Four mains cores, each 2.9 mm thick and double-insulated, run lengthwise between the fins of an aluminium heat sink. They must not touch it. Design the holder; two are used in each unit, 2,000 a year.

Measure x from the centre of the middle fin and z from the housing's datum. The neighbouring fins are centred at ±11.7 mm. Fins are 3.4 mm thick at the root, z 48.5, and taper to 1.8 mm at the tip, z 81.5. The cores lie at x ±5.85, at z 65.5 and 72.5. A fan above leaves room up to z 88.

Fins may reach 90 °C and the platform vibrates. The holder goes in from above with the cores already in it, and the heat sink offers no holes for it.

With no holes to use, the comb has to grip the fins themselves. It is cut from 4 mm silicone sheet, which stays elastic well above 90 °C and insulates. A water jet cuts the flat shape; a moulding tool isn't needed. A steel-rule die won't do: its rule can't be bent round such small pockets and throats, and in sheet this thick its cut can stray by more than the 0.2 mm on which the grip depends.

Two legs straddle the middle fin and fill the channels on either side of it. Each flank is 0.2 mm oversize and follows the fin's taper, so the comb is squeezed in place. The legs' tips are narrowed to start easily. A 3.5 mm bridge over the fin joins them and ends at z 85, below the fan.

Each core sits in a 2.9 mm pocket, about 3 mm from the metal on both sides. It is pressed in through a 1.6 mm throat that opens towards the middle fin. Once the comb is down, that fin shuts all four throats, and no core can get out.

The part in CadQuery (millimetres):

```python
"""Cable comb."""

import cadquery as cq

SIDES = (-1, 1)
SWITCH_Z = 69
BOARD_Z = 38.4
BOARD_T = 1.6
SINK_H = 38
SINK_BASE = 5
SINK_FIN_X = (0, 11.7, 23.4, 36.3)
SINK_FIN = (3.4, 1.8)
BRIDGE = (11, 15.9, 3.5)
COMB_Z = (60, 85)
COMB_T = 4
COMB_SQUEEZE = 0.2
COMB_THROAT = 1.6
MAINS_D = 2.9
SWITCH_TABS = (9, 7)


def mirrored(half):
    """The corners of a right half, followed by those of the left."""
    return [*half, *[(-x, z) for x, z in half[::-1] if x]]


BOARD_TOP = BOARD_Z + BOARD_T
SINK_Z = BOARD_TOP + BRIDGE[2]
CORE_X, TAB_Z = SINK_FIN_X[1] / 2, [SWITCH_Z + s * SWITCH_TABS[1] / 2 for s in SIDES]


def comb_corners():
    """Right half of a comb: a leg that fills a middle channel, with a throat from the middle fin to each core."""
    fin = lambda z: (SINK_FIN[0] + (SINK_FIN[1] - SINK_FIN[0]) * (z - SINK_Z - SINK_BASE) / (SINK_H - SINK_BASE)) / 2 - COMB_SQUEEZE
    (bottom, top), tip, r = COMB_Z, SINK_Z + SINK_H, MAINS_D / 2
    corners = [(SINK_FIN_X[1] - fin(top), top), (SINK_FIN_X[1] - fin(bottom + 2), bottom + 2), (SINK_FIN_X[1] - fin(bottom) - 1, bottom), (fin(bottom) + 1, bottom), (fin(bottom + 2), bottom + 2)]
    for z in TAB_Z:
        side = [(fin(z), COMB_THROAT / 2), (CORE_X - r, COMB_THROAT / 2), (CORE_X - r / 2, r), (CORE_X + r / 2, r), (CORE_X + r, COMB_THROAT / 2)]
        corners += [(x, z - dz) for x, dz in side] + [(x, z + dz) for x, dz in side[::-1]]
    return corners + [(fin(tip), tip)]


result = (
    cq.Workplane("XZ")
    .polyline(mirrored(comb_corners()))
    .close()
    .extrude(COMB_T / 2, both=True)
)
```
